A table robot rolls on two 22 mm wheels, and this is the body of one, between a rubber O-ring of 16 x 2.5 mm that serves as tyre and a gearbox's 2 mm nylon shaft. Measured outward from the wheel's middle plane, the shaft leaves a 4 mm gearbox nose at -1.5 mm and ends at +1.5 mm, with a flat 0.5 mm deep over its last 2.5 mm; the chassis edge is at -2.5 mm. It turns at 304 rpm, carries up to 7.4 N and passes on 5.1 mN m at stall. The gears should feel no more than 25 N of thrust when it is fitted, and 1,000 are needed a year.

A push fit that a thumb can make is the hard part: a plain tight bore on so small a shaft varies too much. I mould the hub in ABS with a 2.1 mm bore and four crush ribs that are 0.1 mm tight on the diameter. Two ribs press on the flat, 1 mm apart, and take the torque without play; two on the round side centre the shaft.

Towards the outside the bore narrows to 1.5 mm, so the hub stops on the shaft's tip and its web stays 0.5 mm off the gearbox nose.

The groove's floor is 17 mm across. That stretches the O-ring by 1 mm, so it grips, and brings it to 22 mm outside. Two slides in the mould form the groove; the two halves form the dishes and the bore.

The rim is 3.6 mm wide and clears the chassis by 0.7 mm. Dishes on both sides leave a 1.2 mm web, and their sloping walls release easily.

The model, in build123d:

```python
"""Wheel hub. About z, the outer face up."""

import math
from build123d import *

WHEEL_D = 22
CORD = 2.5
HUB_D = 17.8
HUB_W = 3.6
HUB_EDGE = 0.5
DISH_D = 13.2
DISH_FLOOR_D = 12.4
WEB = 1.2
BOSS_D = 3.8
BOSS_OUT = 2.2  # from the wheel's middle plane
WEB_IN = 1.0  # the web's inner face
MOUTH = (1.5, 0.7)  # the bore's outer end, which stops on the shaft's tip: across, long
HUB_TIGHT = 0.1  # over the ribs, on the diameter
HUB_RELIEF = 0.1  # between the ribs, on the diameter
RIB_R = 0.2
RIB_PITCH = 1  # two on the flat, which carry the torque without play
RIB_ANGLE = 100  # between the two on the round
LEAD_IN = 0.3
ROOT_R = 0.3
SHAFT_D = 2
FLAT_DEEP = 0.5
DRAFT = 1
ON_FLOOR = (Align.CENTER, Align.CENTER, Align.MIN)


def row(count, pitch):
    return [(k - (count - 1) / 2) * pitch for k in range(count)]


def on_rim(angle, outward, sideways=0):
    """x, y and heading of a part that looks outward at that angle."""
    c, s = math.cos(math.radians(angle)), math.sin(math.radians(angle))
    return outward * c - sideways * s, outward * s + sideways * c, angle


taper = math.tan(math.radians(DRAFT))
bore = (SHAFT_D + HUB_RELIEF) / 2
flat = bore - FLAT_DEEP
floor, tip = WEB - WEB_IN, BOSS_OUT - MOUTH[1]
rib_out, rib_start = (SHAFT_D - HUB_TIGHT) / 2 + RIB_R, LEAD_IN - WEB_IN
ribs = [(x, rib_out - FLAT_DEEP) for x in row(2, RIB_PITCH)] + [on_rim(turn - 90, rib_out)[:2] for turn in row(2, RIB_ANGLE)]
with BuildPart() as hub:
    with BuildSketch(Plane.XZ) as section:
        Polygon((bore, LEAD_IN - WEB_IN), (bore + LEAD_IN, -WEB_IN), (DISH_FLOOR_D / 2, -WEB_IN),
                (DISH_D / 2, -HUB_W / 2), (HUB_D / 2, -HUB_W / 2), (HUB_D / 2, HUB_W / 2), (DISH_D / 2, HUB_W / 2), (DISH_FLOOR_D / 2, floor),
                (BOSS_D / 2 + 2 * taper, floor), (BOSS_D / 2, BOSS_OUT), (MOUTH[0] / 2, BOSS_OUT), (MOUTH[0] / 2, tip), (bore, tip), align=None)
        fillet(section.vertices().filter_by_position(Axis.X, DISH_FLOOR_D / 2 - 0.1, HUB_D), HUB_EDGE)
        fillet(section.vertices().group_by(Axis.Y)[-1].sort_by(Axis.X)[-1], HUB_EDGE / 2)
        fillet([v for v in section.vertices() if v.X < BOSS_D and math.isclose(v.Y, floor)], ROOT_R)
        with Locations(((WHEEL_D - CORD) / 2, 0)):  # the tyre's groove
            Circle(CORD / 2, mode=Mode.SUBTRACT)
    revolve(axis=Axis.Z)
    with BuildSketch(Plane.YZ):  # key for the 0.5 mm flat of the 2 mm shaft
        Polygon((flat, LEAD_IN - WEB_IN), (flat + LEAD_IN, -WEB_IN), (bore + 0.4, -WEB_IN), (bore + 0.4, tip), (flat, tip), align=None)
    extrude(amount=bore + 0.1, both=True)
    with Locations(*[(x, y, rib_start) for x, y in ribs]):  # crush ribs, each with a lead-in
        Cone(RIB_R / 4, RIB_R, LEAD_IN / 2, align=ON_FLOOR)
        with Locations((0, 0, LEAD_IN / 2)):
            Cylinder(RIB_R, tip - rib_start - LEAD_IN / 2, align=ON_FLOOR)

result = hub.part
```
